- Three jobs at the rear end of a spindle's drawbar: lock the nut in front of it, take the push that frees the tool, and show two sensors where the drawbar is.
- z = 0 is the rear face of that front nut (19 mm across) on an empty spindle; z runs rearward.
- Drawbar: M12 × 1.25, ending at z = 10, with a 3 mm air bore.
- It moves 2 mm forward when a tool is held, 8 mm when the gripper is open.
- Pusher: flat face 17 mm across, waiting at z = 12; up to 8.9 kN.
- Inductive sensors: 5 mm across, range 1 mm, faces 28.5 mm from the axis, centred at z = 1.25 (held) and −4.75 (open). Neither may switch on an empty spindle.
- A 52 mm collar ends at z = −9; the surrounding bore is 62 mm.
- Speed: up to 24,000 rpm. Yearly need: 1,500.

What the sensors see sets the shape. A rim 1.5 mm thick and 56 mm across passes their faces with 0.5 mm of air. Its middle lies at z = 3.25 on an empty spindle, so 2 mm and 8 mm of travel bring it exactly in front of each sensor. The 46 mm hub stays 5.5 mm off, out of their range. That both are off on an empty spindle is to be tested.

The nut is 11 mm long and ends 1 mm behind the drawbar, so the pusher lands on the nut and not on the bar. On the ring between 12 and 17 mm, 8.9 kN over 114 mm² is 78 MPa, which 42CrMo4 takes unhardened.

At 24,000 rpm the rim runs at 70 m/s. As a free ring it would carry 7,850 × 70², or about 39 MPa.

At full stroke the front face stops 1 mm short of the collar. It is turned, with two milled spanner flats.

The part in build123d (millimetres):

```python
"""Target nut. Jams the spring nut, takes the pusher, and carries the thin rim that the sensors read."""

from collections import namedtuple
from build123d import *

REAR_AT = 316
REAR_W = 14
COLLAR_AT = REAR_AT + 2 * REAR_W
COLLAR_L = 21
HOLDER_L = 47.8
STUD_SHOULDER = 19
STUD_END = 24
OVERTRAVEL, DRAW_STROKE, KNOCK_OUT = 2, 8, 0.5  # the stroke counts from the empty spindle, OVERTRAVEL behind clamped
PETAL_L = 48
HOOK_Z = 8.3
FOOT_Z = 38
PETAL_AT = HOLDER_L + STUD_SHOULDER + OVERTRAVEL - HOOK_Z
SLEEVE_AT = 141
SLEEVE_L = 12
STUB_L = 12
EJECTOR_AT = HOLDER_L + STUD_END + DRAW_STROKE - KNOCK_OUT
EJECTOR_L, EJECTOR_HEAD, EJECTOR_COLLAR = (z - EJECTOR_AT for z in (SLEEVE_AT - 0.5, PETAL_AT + FOOT_Z, PETAL_AT + PETAL_L + 0.5))
DRAWBAR_AT = EJECTOR_AT + EJECTOR_L - STUB_L
STACK_ROOM = 187
STACK_AT = SLEEVE_AT + SLEEVE_L
SPRING_NUT_AT, NECK_D, SPANNER, SPANNER_L = STACK_AT + STACK_ROOM, 19, 17, 6
DRAW_ROOM = DRAW_STROKE + 1
TARGET_AT, TARGET_D, TARGET_T, TARGET_L, RIM_T, RIM_H = COLLAR_AT + COLLAR_L + DRAW_ROOM, 56, 4, 11, 1.5, 5
DRAWBAR_L = TARGET_AT + TARGET_L - 1 - DRAWBAR_AT
Thread = namedtuple("Thread", "d pitch start end")
DRAWBAR_REAR = Thread(12, 1.25, SPRING_NUT_AT + 5 - DRAWBAR_AT, DRAWBAR_L)
TARGET_THREAD = DRAWBAR_REAR._replace(start=0, end=TARGET_L)
CUT = Mode.SUBTRACT
UP = (Align.CENTER, Align.CENTER, Align.MIN)


def rod(d, z0, z1, mode=Mode.ADD):
    with Locations((0, 0, z0)):
        Cylinder(d / 2, z1 - z0, align=UP, mode=mode)


def bore(d, z0, z1):
    rod(d, z0, z1, CUT)


def bevel(size, *corners):
    """Chamfers the round edges at (diameter, z)."""
    circles = edges().filter_by(GeomType.CIRCLE)
    chamfer([e for e in circles for d, z in corners if abs(2 * e.radius - d) + (e.arc_center - (0, 0, z)).length < 0.001], size)


def flats(across, z0, z1):
    with Locations((0, across, z0), (0, -across, z0)):
        Box(2 * across, across, z1 - z0, align=UP, mode=CUT)


with BuildPart() as nut:
    rod(TARGET_D - 2 * RIM_H, 0, TARGET_T)
    rod(TARGET_D, TARGET_T - RIM_T, TARGET_T)
    rod(NECK_D, 0, TARGET_L)
    bore(TARGET_THREAD.d, 0, TARGET_L)
    bevel(0.4, (TARGET_D - 2 * RIM_H, 0), (NECK_D, TARGET_L))
    flats(SPANNER, TARGET_L - SPANNER_L, TARGET_L)

result = nut.part
```
